Crews check a 15 kV elbow for voltage by touching a detector to a metal point on its leg. The point is insulated from everything and picks up voltage by capacitance alone. Distances are from the leg's axis, outward.

Needed:
- At least 1 pF to the live core, a conductive tube 28 mm across on the leg's axis. The rubber between has a permittivity of 2.8 and must be at least 6.5 mm thick.
- A bare face for the detector at 43 mm.
- An edge at 41 mm behind which a cap's ridge, 15.6 mm in bore, can snap. The ridge pulls with up to 218 N.
- Passage through an earthed collar of 24 mm bore, which ends at 38 mm, without touching it.
- A hold in the insulating rubber that is moulded round it.

Make 20,000 a year.

Capacitance wants a broad foot close to the live tube, and insulation wants distance. A foot 21 mm across, 7.2 mm from the tube, satisfies both. A flat plate of that size would have 0.0248 × 346 / 7.2 = 1.2 pF. The tube curves away, so about 1.1 pF is expected, still to be tested.

Above the foot, the body narrows to a 9 mm waist, which anchors it in the rubber. The cap's 218 N presses on the foot's 283 mm² shoulder with only 0.8 MPa. The narrow waist also keeps metal away from the earthed collar. The outer disc is 18 mm across and 2 mm thick, so it overhangs the 15.6 mm ridge by 1.2 mm all round.

All of this is round about one axis, so it is turned from free-cutting brass, 21.8 mm long. The foot's edges are rounded to 1.4 mm and the disc's to 0.8 mm, to ease the field.

The model, in FreeCAD:

```python
"""Electrode. A spool, from its buried foot up to the face that a detector touches.

z = 0 is the foot's inner face, 21.2 mm from the leg's axis, and z points outward.
"""

import FreeCAD as App
import Part
from FreeCAD import Vector

COLLAR_X = 38
BOSS_L = 3
ELECTRODE_X, FOOT_D, FOOT_T, FOOT_R = 21.2, 21, 3, 1.4  # about 1.1 pF to the live tube; with the foot 23 mm from the leg's axis it would be under 1 pF
FACE_D, DISC_T, DISC_R, WAIST_D = 18, 2, 0.8, 9
ELECTRODE_L = COLLAR_X + BOSS_L + DISC_T - ELECTRODE_X


def rounded_disc(diameter, thickness, radius, z):
    """A disc that stands on height z, with both rims rounded."""
    disc = Part.makeCylinder(diameter / 2, thickness, Vector(0, 0, z))
    rims = [e for e in disc.Edges if isinstance(e.Curve, Part.Circle)]
    return disc.makeFillet(radius, rims)


under = ELECTRODE_L - DISC_T

foot = rounded_disc(FOOT_D, FOOT_T, FOOT_R, 0)
waist = Part.makeCylinder(WAIST_D / 2, under - FOOT_T, Vector(0, 0, FOOT_T))
face = rounded_disc(FACE_D, DISC_T, DISC_R, under)

result = foot.multiFuse([waist, face]).removeSplitter()
Part.show(result)
```
